- Front end of a quadcopter's body; it holds the pilot's camera and lets its tilt be set by hand.
- Datum: the camera's tilt axis, X forward, Z up.
- Camera: 19 mm wide and high, its body from 12 mm behind the axis to 6 mm ahead, M2 threads in both sides on the axis, a 14 mm lens reaching 18 mm ahead. A 1 mm silicone washer on each side gives friction when squeezed to 0.8.
- Tilt needed: at least 15 to 35° up.
- It sits between two plates at z = -20 and z = 5, round two 6 mm standoffs at (-7, ±15.5).
- The upper plate has a slot 24.6 mm wide, open to the front from x = -17.
- The camera's lead comes from behind. Knocks in landing are likely.
- 100 a year.

A hood with cheeks, a curved window and two grip bores would need a costly mould for 100 pieces, so I sinter it from PA12.

The cheeks stand 20.6 mm apart: the 19 mm camera plus two washers at 0.8. The hood is 24 mm wide over them, which lets it rise through the slot above. Its window is 14.6 mm wide, and its ends stop the lens at 10 and 40°, beyond the range asked for.

The wings hold the standoffs without screws. Each bore is 6.5 mm, with three small ribs near each end that reach in to 5.7 mm and crush on the 6 mm post. The wings are 24.75 mm high in their 25 mm gap. Beads round the bores stand 0.05 mm proud of the gap, and the plates crush them. Sintering can miss this height by some 0.2 mm, so on a short piece the beads end 0.15 mm below the upper plate. The ribs then keep the nose from rattling: even in a bore 0.2 mm too wide they reach in to 5.9 mm, and still bite on the post.

The part in CadQuery (millimetres):

```python
"""Nose. The pilot camera's pivot on the origin."""

import math
import cadquery as cq

PLATE_T = 3
SKID_T = 4
LEAD_IN = 0.5
SKID_Z = 4
SKID_PAD_T = 1
PACK_PAD_T = 2
BAY_H = 25
PACK_H = 46
PACK_Z = SKID_Z + SKID_T + SKID_PAD_T
BOTTOM_Z = PACK_Z + PACK_H + PACK_PAD_T
BAY_Z = BOTTOM_Z + PLATE_T
END_POST = (89, 15.5)
POST_D = 6
PRINT_GAP = 0.3
BAY_END = 83.5
POST_BORE, FITTING_H = POST_D + 0.5, BAY_H - 0.25
RIB_R, RIB_NIP, BEAD_NIP = 0.6, 0.15, 0.05
PILOT_AT = (96, BAY_Z + 20)
PILOT_W = 19
PILOT_LENS = 14
PILOT_RANGE, FRICTION_T = (10, 40), 0.8  # the thickness of the 1 mm friction washers when squeezed
NOSE_R, CHEEK_R, NOSE_W, HOOD_W = 17, 14.5, 41, 24


def pair(x, y):
    return [(x, y), (x, -y)]


def both_sides(corners):
    """The corners of the left half, nose to tail, and their mirror images."""
    return corners + [(x, -y) for x, y in reversed(corners)]


def crush_rib():
    """A short rib that tapers to both ends, half sunk in the wall that carries it."""
    return spun([(0, -2), (0.1, -2), (RIB_R, -0.3), (RIB_R, 0.3), (0.1, 2), (0, 2)])


def post_bore():
    """The room for a standoff, which enters from above; near each end three ribs grip it."""
    mouth = BAY_H + BEAD_NIP
    r = POST_BORE / 2
    bore = spun([(0, 0), (r, 0), (r, mouth - LEAD_IN), (r + 0.3, mouth), (0, mouth)])
    for z in (3.5, BAY_H - 4):
        rib = crush_rib().translate((POST_D / 2 - RIB_NIP + RIB_R, 0, z))
        for angle in (0, 120, 240):
            bore = bore.cut(rib.rotate((0, 0, 0), (0, 0, 1), angle))
    return bore


def post_bead():
    """The bead round a bore, which the plates crush as they seat on the standoff."""
    return (
        cq.Workplane("XY")
        .workplane(offset=FITTING_H)
        .circle(POST_BORE / 2 + 1)
        .extrude(BAY_H + BEAD_NIP - FITTING_H)
    )


def spun(profile):
    """A round part from its half section (radius, height)."""
    return cq.Workplane("XZ").polyline(profile).close().revolve(360, (0, 0), (0, 1))


back, floor, post = BAY_END - PILOT_AT[0], BAY_Z - PILOT_AT[1], END_POST[0] - PILOT_AT[0]
cheek, lens, low, high = HOOD_W / 2, PILOT_LENS / 2 + PRINT_GAP, PILOT_RANGE[0] + 1, PILOT_RANGE[1] - 1  # the gap is worth a degree at each end

nose = (
    cq.Workplane("XY")
    .moveTo(CHEEK_R, cheek)
    .threePointArc((NOSE_R, 0), (CHEEK_R, -cheek))
    .lineTo(0, -cheek)
    .lineTo(0, cheek)
    .close()
    .revolve(360, (0, 0), (0, 1))
)
nose = nose.cut(cq.Workplane("YZ", origin=(back, 0, 0)).rect(2 * NOSE_W, 2 * NOSE_W).extrude(-NOSE_R))

wing = (
    cq.Workplane("XY", origin=(0, 0, floor))
    .polyline(both_sides([(9, cheek - 1), (-0.5, cheek + 1), (-2.5, NOSE_W / 2), (back, NOSE_W / 2)]))
    .close()
    .extrude(FITTING_H)
)
wing = wing.edges("|Z").filter(lambda e: abs(e.Center().x + 0.5) < 0.1).fillet(5)
wing = wing.edges("|Z").filter(lambda e: abs(e.Center().y) > NOSE_W / 2 - 0.1).fillet(3)
nose = nose.union(wing)
nose = nose.cut(
    cq.Workplane("XZ")
    .polyline([(0, floor), (10, floor), (10, floor + 10)])
    .close()
    .extrude(NOSE_W, both=True)
)

for side in (1, -1):
    nose = nose.cut(cq.Workplane("XZ", origin=(0, side * cheek, 0)).circle(2.4).extrude(-side * NOSE_W / 2))
# with the bore, a notch for the pivot screw
nose = nose.cut(cq.Workplane("XY").pushPoints(pair(0, cheek + 5)).rect(4.8, 10).extrude(NOSE_R))

room = PILOT_W / 2 + FRICTION_T
nose = nose.cut(
    cq.Workplane("XZ")
    .moveTo(0, 11.7)
    .threePointArc((11.7, 0), (0, -11.7))
    .lineTo(0, 11.7 - 40)
    .lineTo(-20, 11.7 - 40)
    .lineTo(-20, 11.7)
    .close()
    .extrude(room, both=True)
)
# room for the camera's underside at full tilt
nose = nose.cut(cq.Workplane("XZ").polyline([(0, 0), (0, -14), (7, -8)]).close().extrude(room, both=True))

window = [(25 * math.cos(math.radians(a)), 25 * math.sin(math.radians(a))) for a in (low, high)]
nose = nose.cut(cq.Workplane("XZ").polyline([(0, 0)] + window).close().extrude(lens, both=True))
for angle in (low, high):
    # the window's ends stop the lens
    nose = nose.cut(cq.Workplane("XY").circle(lens).extrude(25).rotate((0, 0, 0), (0, 1, 0), 90 - angle))

for x, y in pair(post, END_POST[1]):
    nose = nose.union(post_bead().translate((x, y, floor)))
    nose = nose.cut(post_bore().translate((x, y, floor)))

nose = nose.cut(cq.Workplane("XZ").circle(1.2).extrude(NOSE_W, both=True))

result = nose
```
